- Trips an inductive limit switch as a robot axis nears its end. The same piece serves a beam top and the front of a lifting ram.
- Datum: the inner of two M6 threads, 20 mm apart, in line toward the switch.
- Switch axis: 81 mm from the datum. The switch has a 12 mm face and passes 2 mm from one side of the dog.
- On the ram the switch body and its 18 mm nut run past end plates that reach 40 mm from the datum.
- Passing speed up to 1 m/s; the signal must last at least 50 ms and is then latched.
- 80 a year, in clay dust.

An inductive switch sees steel best, so this is a flat T, laser-cut from 6 mm S235, tumbled and blackened.

The crossbar is the target. It is 85 mm long in the direction of motion, which gives 85 ms at 1 m/s against the 50 ms asked. Its 22 mm width leaves 5 mm either side of the switch's face, so the switch need not be lined up closely.

The stem sets the reach. The bar's centre lies 81 mm from the inner screw, and its near edge 70 mm, which is 30 mm past the ram's end plates. The switch and its nut can therefore run down the ram's side. The stem is 28 mm wide, with two 6.6 mm holes, and two screws stop it turning.

Both faces are plain, so a switch can look at either one. That lets one piece serve both axes.

The model, in FreeCAD:

```python
"""Switch dog. The origin is the middle of the stem's end, on one face; the inner screw, the brief's datum, is at y = 10, and the bar lies toward +y."""

import FreeCAD as App
import Part
from FreeCAD import Vector


def grid(xs, ys, z):
    return [(x, y, z) for x in xs for y in ys]


CLEAR = {4: 4.5, 5: 5.5, 6: 6.6, 8: 9, 10: 11, 12: 13.5, 16: 17.5}
DOG_T, DOG_STEM, DOG_BAR = 6, (28, 80), (85, 22)
DOG_HOLES, DOG_REACH = grid([0], (10, 30), DOG_T), DOG_STEM[1] + DOG_BAR[1] / 2


def drilled(shape, points, d, depth):
    holes = [Part.makeCylinder(d / 2, depth, Vector(x, y, z - depth)) for x, y, z in points]
    return shape.cut(holes)


stem = Part.makeBox(DOG_STEM[0], DOG_REACH, DOG_T, Vector(-DOG_STEM[0] / 2, 0, 0))
bar = Part.makeBox(*DOG_BAR, DOG_T, Vector(-DOG_BAR[0] / 2, DOG_REACH - DOG_BAR[1] / 2, 0))
corners = [e for e in bar.Edges if e.BoundBox.ZLength > DOG_T / 2]
bar = bar.makeFillet(3, corners)

part = stem.fuse(bar).removeSplitter()
part = drilled(part, DOG_HOLES, CLEAR[6], DOG_T)

result = part
Part.show(result)
```
